An over-centre latch holds each folding arm of a drone open. Its steel hook pulls on a fixed catch, and the catch must take up the tolerances of the castings.

1. Datum: the axis of an M5 thread in a cast boss, at the boss's face.
2. The hook is a plate 3 mm thick, whose middle lies 3 mm above the face. Its straight inner edge stands 4.5 mm from the axis at nominal size, square to the pull.
3. The pull is set to about 500 N on assembly and can reach 570 N in flight. Setting it needs at least 0.6 mm of adjustment either way, made by hand and then locked.
4. The hook must not ride up off the catch.
5. The hook slides on and off at every folding, for years, in fertiliser dust and drizzle.
6. We need 80,000 a year.

An eccentric gives fine adjustment with a single screw. The drum is 9 mm across and sits 0.7 mm off the screw's axis, so turning it a quarter either way moves the hook's seat by 0.7 mm. A tail reaching about 12 mm from the axis turns it by finger, and the M5 screw then clamps it.

The drum is 5.2 mm high. A 2 mm head above it overhangs the hook, with 0.7 mm of clearance, and keeps it from riding up. The overhang is 0.8 mm at the nominal setting, but only 0.2 mm after a full quarter turn toward more pull, which tumbled edges could use up. Tightening therefore stops at 60 degrees: that gives the 0.6 mm of adjustment needed and leaves 0.6 mm of overhang. At the thin side, 1.2 mm of wall remains round the 5.2 mm bore.

The hook rubs here under 500 N, so I choose 420 stainless, hardened to 48 HRC and passivated. Drum, head, tail and offset bore would take several cuts from bar. At 80,000 a year, metal injection moulding forms them in one shot, with half a degree of draft. Tumbling then smooths the edges.

CAD program (CadQuery, mm):

```python
"""Latch catch. An eccentric: turned by its tail and clamped by its screw, it sets the latch's pull to about 500 N.
z = 0 is the middle of the hook, 3 mm above the boss's face."""

import math
import cadquery as cq

CATCH_D, CATCH_THROW, CATCH_Z, CATCH_TAIL = 9, 0.7, (-3, 2.2, 4.2), 10
DRAFT = 0.5

foot, neck, top = CATCH_Z

# Round eccentric boss, CATCH_D across at the neck and narrower at the foot
foot_r = CATCH_D / 2 - (neck - foot) * math.tan(math.radians(DRAFT))
boss = (
    cq.Workplane("XY", origin=(0, CATCH_THROW, foot))
    .circle(foot_r)
    .extrude(neck - foot, taper=-DRAFT)
)

# Head with its tail, widening towards the top
head_x, head_y = CATCH_D / 2 + 2.2, CATCH_THROW + CATCH_D / 2 + 0.2
tail_x, tail_y = 2, -CATCH_TAIL - 2
outline = (
    cq.Sketch()
    .polygon([
        (-head_x, head_y),
        (-tail_x, tail_y),
        (tail_x, tail_y),
        (head_x, head_y),
        (-head_x, head_y),
    ])
    .vertices(">Y")
    .fillet(4.5)
    .reset()
    .vertices("<Y")
    .fillet(2)
    .reset()
)
head = (
    cq.Workplane("XY", origin=(0, 0, neck))
    .placeSketch(outline)
    .extrude(top - neck, taper=-DRAFT)
)

# Screw hole, 5.2 across at the foot
bore = (
    cq.Workplane("XY", origin=(0, 0, foot))
    .circle(5.2 / 2)
    .extrude(top - foot, taper=-DRAFT)
)

result = boss.union(head).cut(bore)
```
